A stabilised drone camera has its pitch motor and that motor's carrier on one side only. On the other side a hole is left in the camera's wall, through which the pitch motor's screws are tightened. This part closes that side.

Measured along the pitch axis from the lens axis, in millimetres:
- the camera's side wall is at 22.3, and its access hole is 13 across;
- a round collar stands on the wall up to 26.3, 22.6 across outside and about 20.2 inside;
- the opposite side carries a silver drum, 23.4 across, that ends at 35.3, and the two should look like a pair.

The part must also add at least 220 g mm about the roll axis, which crosses the lens axis, to offset the motor's side. That side pulls with about 330 g mm, and the roll motor, rated at 2.5 N mm, holds the difference. It is fitted last and need not come off again. 50,000 a year.

The balance decides the material. In ABS this shape would give under 100 g mm; in aluminium A380 it weighs about 7.9 g with its centre 31 mm out, or 245 g mm. It is die cast and painted silver. About 85 g mm, or 0.8 N mm, is left to the roll motor, a third of its rated torque. A brass disc 14 mm across and 2.2 mm thick, glued inside the closed end, would take that load off it.

It is a cup with its closed end outward. That end is 4.4 mm thick, because metal counts most where it lies farthest from the roll axis. The rest is a ring, open toward the camera.

A spigot 20.1 mm across goes into the collar as far as the camera's wall, and gives a long surface for glue. Its end is bevelled to clear the collar's inside corner. The shoulder stands 0.5 mm off the collar's end, so the wall sets the depth.

Outside, the drum is 23.4 mm across with 1.8° of draft, a 1 mm bevel and a fine ring groove in its face, to match the cap joint of its partner. It parts at the shoulder and needs no slide.

CAD program (build123d, mm):

```python
"""Side drum. The near drum, about z along the pitch axis: it closes the driver's way to the pitch motor's screws."""

import math
from build123d import *

CORNER = 0.6  # radius of the collar's inside corner, which the spigot's bevel clears
DIE_DRAFT = 1.6
CAMERA = (44.6, 31.2, 4)  # width, height, corner
COLLAR_D = 22.6
DRUM_D = 23.4
DRUM_X = (26.8, 35.3)
DRUM_CAP_D = 19.6
DRUM_BEVEL = 1.0
DRUM_END = 4.4  # the thick closed end alone offsets about half the pull of pitch motor and carrier about the roll axis


def tan(degrees):
    return math.tan(math.radians(degrees))


def outline(corners, z=0, inset=0):
    """A level wire anticlockwise through corners (x, y, radius), moved inward by inset."""
    points, turns = [Vector(c[0], c[1], z) for c in corners], []
    for k, corner in enumerate(corners):
        into, out = (points[k] - points[k - 1]).normalized(), (points[(k + 1) % len(points)] - points[k]).normalized()
        bend = math.atan2(into.cross(out).Z, into.dot(out))
        inward = Vector(0, 0, 1).cross(into + out).normalized()
        tip = points[k] + inward * (inset / math.cos(bend / 2))
        radius = max(corner[2] - math.copysign(1, bend) * inset, 0.3) if len(corner) > 2 and corner[2] else 0
        reach = radius * abs(math.tan(bend / 2))
        turns.append((tip - into * reach, tip + inward * math.copysign(radius / math.cos(bend / 2) - radius, bend), tip + out * reach))
    edges = []
    for turn, following in zip(turns, turns[1:] + turns[:1]):
        if (turn[2] - turn[0]).length > 1e-6:
            edges.append(Edge.make_three_point_arc(*turn))
        edges.append(Edge.make_line(turn[2], following[0]))
    return Wire(edges)


def turned(profile):
    """The solid that a profile of (radius, height) sweeps about z."""
    return Solid.revolve(Plane.XZ * Face(outline(profile)), 360, Axis.Z)


r, (x0, x1), spigot, start = DRUM_D / 2, DRUM_X, COLLAR_D / 2 - 1.25, CAMERA[0] / 2
lean, groove = (x1 - x0) * tan(DIE_DRAFT), DRUM_CAP_D / 2
with BuildPart() as drum:
    add(turned([(spigot - 1.3, start), (spigot - CORNER, start), (spigot - 0.1, start + CORNER), (spigot, x0), (r, x0), (r - lean, x1 - DRUM_BEVEL), (r - lean - DRUM_BEVEL, x1), (groove + 0.2, x1), (groove, x1 - 0.3), (groove - 0.2, x1),
                (0, x1), (0, x1 - DRUM_END), (spigot - 1.6, x1 - DRUM_END, 1)]))

result = drum.part
```
